- Carries the slewing ring on the welded base of a column and boom welding manipulator. The column is turned by hand between jobs.
- Datum: the column's axis, at the top of the deck.
- Below: a 10 mm deck plate, welded over beams with 13 mm flanges.
- Above: the ring's fixed race. Its flat underside runs from 544 to 648 mm diameter, and its flange is 12 mm thick.
- Ten M16 x 60 bolts on a 620 mm circle, one of them at the front, pass through ring flange, deck and beam flange into nuts 13 mm high.
- Keep free: everything within 266 mm radius, where a socket comes up to the inner bolts, and beyond 334.5 mm, where clamp posts stand.
- Load: 690 N at 3.01 m, or 2.1 kN·m, in any direction, plus the weight of column, carriage and boom.
- 30 a year, in flux dust.

The ring needs a flat seat, and a deck welded to its beams is not flat. I therefore weld a separate ring of S235 onto the deck and face it afterwards. Only a band 56 mm wide has to be milled, not the whole deck.

- **Blank:** laser cut from thicker plate, so that there is stock to face. It finishes at 5 mm.
- **Diameters:** 652 outside and 540 inside. The race's underside is carried over its full width, with about 2 mm to spare at each edge. The bore stays 4 mm clear of the socket's room, and the rim 8.5 mm clear of the clamp posts.
- **Holes:** ten of 17.5 mm on the 620 mm circle, drilled on the welded base so that they line up with deck and beams.
- **Thickness and bolts:** flange, seat, deck, beam and nut add up to 12 + 5 + 10 + 13 + 13 = 53 mm. The 60 mm bolts fill their nuts.

The model, in build123d:

```python
"""Ring seat."""

import math
from build123d import *

CLEAR = {4: 4.5, 5: 5.5, 6: 6.6, 8: 9, 10: 11, 12: 13.5, 16: 17.5}
SEAT_T = 5
RING_OD = 648
RING_RACE = 544
RING_OUTER_BOLTS = (620, 10, -90)
CUT = Mode.SUBTRACT
FACING = {"+Z": Rot(0, 0, 0), "-Z": Rot(180, 0, 0), "+X": Rot(0, 90, 0), "-X": Rot(0, -90, 0), "+Y": Rot(-90, 0, 0), "-Y": Rot(90, 0, 0)}


def facing(way, x=0, y=0, z=0):
    """A place whose own z points that way."""
    return Pos(x, y, z) * FACING[way]


def ends(span):
    return tuple(sorted(span)) if isinstance(span, tuple) else (-span / 2, span / 2)


def polar(radius, angle):
    return radius * math.cos(math.radians(angle)), radius * math.sin(math.radians(angle))


def circle_of(d, count, first=0):
    return [polar(d / 2, first + 360 * k / count) for k in range(count)]


def rod(axis, d, span, *spots, mode=Mode.ADD):
    low, high = ends(span)
    with Locations(*[facing("+" + axis, *point(axis, (low + high) / 2, spot)) for spot in spots or [(0, 0)]]):
        Cylinder(d / 2, high - low, mode=mode)


def point(axis, along, spot):
    k = "XYZ".index(axis)
    return [*spot[:k], along, *spot[k:]]


def hole(axis, d, span, *spots):
    rod(axis, d, span, *spots, mode=CUT)


with BuildPart() as seat:
    rod("Z", RING_OD + 4, (0, SEAT_T))
    hole("Z", RING_RACE - 4, (0, SEAT_T))
    hole("Z", CLEAR[16], (0, SEAT_T), *circle_of(*RING_OUTER_BOLTS))

result = seat.part
```
